A cantilevered frame guides a carriage on two 20 mm steel rods. On the rods alone it sags 0.8 mm under 104 N, 430 mm from the root. One stiffening member outside each rod has to bring this under 0.3 mm. Sizes are from the frame's centreline.

- Root bracket and end plate face each other 531 mm apart. The rods set that distance, and nothing may hold the end plate off them.
- Root: two M6 screws at 115 mm, 17 mm above and below the middle, reaching 12 mm past the bracket.
- End plate: two 6 mm dowels at the same places, standing out 8 mm.
- A sliding cross bar reaches out to 105 mm.
- Bracket and plate are 50 mm high. Their outer edge bows from 131 mm at top and bottom to 138 mm at mid-height, and the member continues this outline.
- 800 a year, two per machine.

A constant section 531 mm long, with a bowed outer face and holes along its length, suits an extrusion in 6063; 800 pieces a year repay its hollow die.

The section is a hollow box, 50 mm high, from 108 to 138 mm off the centreline, so the cross bar passes with 3 mm to spare. Walls are 2 mm. Two thicker corners hold 5 mm ports, which are the core size for M6.

Two such profiles are about six times as stiff as the two rods (roughly 19.7 against 3.3 kN m²). Coupled through the end plate, they bring the sag to about 0.15 mm.

The rear ports are threaded 16 mm deep for the screws. The front ones are opened to 6.1 mm, 12 mm deep, and slide over the dowels. The profile is cut to 530.7 mm, 0.3 mm short, so the end plate always seats on the rods.

CAD program (FreeCAD, mm):

```python
"""Side profile. Along z from its rear end: threads there, dowel holes in front."""

import math

import FreeCAD as App
import Part
from FreeCAD import Vector

SIDES = (-1, 1)
ROOT_REAR = -52
ROOT_T = 30
ROOT_FRONT = ROOT_REAR - ROOT_T
END_FRONT, END_T = -625, 12
END_REAR = END_FRONT + END_T
FRAME_H, SIDE_IN, SIDE_EDGE, SIDE_OUT, SIDE_WALL = 50, 108, 131, 138, 2
SIDE_L = ROOT_FRONT - END_REAR - 0.3
PORT_U, PORT_W, PROFILE_DOWEL = 115, 17, 6  # screw ports of the side profiles


def holes(z, d, depth):
    """Cylinders for a hole in each screw port, from z upwards."""
    return [Part.makeCylinder(d / 2, depth, Vector(PORT_U, k * PORT_W, z)) for k in SIDES]


def frame_outline(inner, inset=0):
    """From x = inner, off the frame's centreline, out to the barrelled edge that root bracket, side profiles and end plate share.

    The whole outline is moved inwards by inset."""
    h = FRAME_H / 2
    fillet = 3
    bulge = SIDE_OUT - SIDE_EDGE
    barrel = (h**2 + bulge**2) / (2 * bulge)
    barrel_x = SIDE_OUT - barrel

    # centre of the upper corner fillet, and the direction in which it meets the barrelled edge
    fillet_y = h - fillet
    fillet_x = barrel_x + math.sqrt((barrel - fillet) ** 2 - fillet_y**2)
    angle = math.atan2(fillet_y, fillet_x - barrel_x)
    middle = (angle + math.pi / 2) / 2
    r = fillet - inset

    x, y = inner + inset, h - inset
    top = Vector(fillet_x, y, 0)
    top_mid = Vector(fillet_x + r * math.cos(middle), fillet_y + r * math.sin(middle), 0)
    top_end = Vector(fillet_x + r * math.cos(angle), fillet_y + r * math.sin(angle), 0)
    low, low_mid, low_end = [Vector(p.x, -p.y, 0) for p in (top, top_mid, top_end)]

    edges = [
        Part.LineSegment(top, Vector(x, y, 0)),
        Part.LineSegment(Vector(x, y, 0), Vector(x, -y, 0)),
        Part.LineSegment(Vector(x, -y, 0), low),
        Part.Arc(low, low_mid, low_end),
        Part.Arc(low_end, Vector(SIDE_OUT - inset, 0, 0), top_end),
        Part.Arc(top_end, top_mid, top),
    ]
    return Part.Face(Part.Wire([e.toShape() for e in edges]))


def port_block(k):
    """The material around a screw port, rounded at its corner inside the profile."""
    x, y = PORT_U - 2, k * (PORT_W + 3)
    block = Part.makeBox(14, 16, SIDE_L, Vector(x - 7, y - 8, 0))
    corner = Vector(x + 7, y - k * 8, SIDE_L / 2)
    edges = [e for e in block.Edges if e.CenterOfMass.distanceToPoint(corner) < 0.01]
    return block.makeFillet(4, edges)


length = Vector(0, 0, SIDE_L)
cavity = frame_outline(SIDE_IN, SIDE_WALL).extrude(length)
for k in SIDES:
    cavity = cavity.cut(port_block(k))

part = frame_outline(SIDE_IN).extrude(length).cut(cavity)
for hole in (
    holes(0, 5, SIDE_L)
    + holes(0, 6, 16)
    + holes(SIDE_L - 12, PROFILE_DOWEL + 0.1, 12)
):
    part = part.cut(hole)

result = part.removeSplitter()
Part.show(result)
```
